The feed servo of a grinding machine has to sit in line with its ball screw. Design the bracket that holds it on the bed. The datum is the screw's axis at the motor's mounting face.

- Motor: 60 mm square flange 7.5 mm thick, spigot 50 mm across and 3 mm high, four M5 screws on a 70 mm circle at 45°, 1.3 kg.
- Bed: a milled pad 38 mm below the axis, 104 mm wide and 60 mm long, with a raised edge 44 mm to one side.
- The pad has four M6 threads, 26 and 44 mm from the datum toward the screw and 34 mm to each side.
- A coupling 40 mm across joins the shafts and ends 6 mm short of the motor's face.
- Motor torque is 1.27 N m. The screw's own bearing takes the thrust.
- Dry, indoors; 40 pieces a year.

Position matters more than strength here. The torque puts only 1.27 / 0.035 / 4 = 9 N on each motor screw, but a motor out of line would flex the coupling at every turn.

So the bracket is an angle milled from solid C45. Motor face, spigot bore, sole and one side are cut in one set-up. The sole sets the 38 mm height, and the side, 44 mm from the axis, is pushed against the bed's raised edge.

The upright is 14 mm thick, enough for the 8.5 mm of thread that an M5 x 16 screw uses behind the flange. Its 50 mm bore goes right through, since the coupling reaches 8 mm into it.

The foot points toward the screw. It is 8 mm thick and leaves 10 mm below the coupling. Its holes lie 34 mm out, so a key comes straight down past the coupling. The part is blackened.

The part in OpenSCAD (millimetres):

```openscad
// Servo bracket. Its origin is on the screw's axis, at the motor's face.

$fn = 96;

PAD_Z = 880;
SCREW_PAD_Z = 890;
SCREW_Z = SCREW_PAD_Z + 28;
SERVO_PILOT = 50;
SERVO_PCD = 70;
SERVO_BRACKET_W = 88;
SERVO_WALL = 14;
SERVO_FOOT_L = 54;
SERVO_FOOT_T = 8;
SERVO_ROOT = 2.3;
SERVO_FOOT_BOLTS = [for (x = [-44, -26], y = [-34, 34]) [x, y]];
eps = 0.01;

low = PAD_Z - SCREW_Z;
instep = low + SERVO_FOOT_T;

function circle_of(d, n, start = 0) =
    [for (k = [0 : n - 1]) d / 2 * [cos(start + 360 * k / n), sin(start + 360 * k / n)]];

module bore(d, z0, z1, at = [[0, 0]]) {
    for (p = at)
        translate([p[0], p[1], z0 - eps])
            cylinder(d = d, h = z1 - z0 + 2 * eps);
}

// Holes into a face that looks along +x.
module drill(d, depth, mouths) {
    for (mouth = mouths)
        translate(mouth)
            rotate([0, 90, 0])
                bore(d, -depth, 0);
}

module profile() {
    // Rounds only the inner corner, between wall and foot.
    offset(r = -SERVO_ROOT)
        offset(delta = SERVO_ROOT)
            polygon([
                [0, low],
                [0, 32],
                [-SERVO_WALL, 32],
                [-SERVO_WALL, instep],
                [-SERVO_FOOT_L, instep],
                [-SERVO_FOOT_L, low]
            ]);
}

module bracket() {
    difference() {
        rotate([90, 0, 0])
            linear_extrude(height = SERVO_BRACKET_W, center = true)
                profile();
        drill(SERVO_PILOT, SERVO_WALL, [[0, 0, 0]]);
        drill(5, SERVO_WALL, [for (p = circle_of(SERVO_PCD, 4, 45)) [0, p[0], p[1]]]);
        bore(6.6, low, instep, SERVO_FOOT_BOLTS);
    }
}

bracket();
```
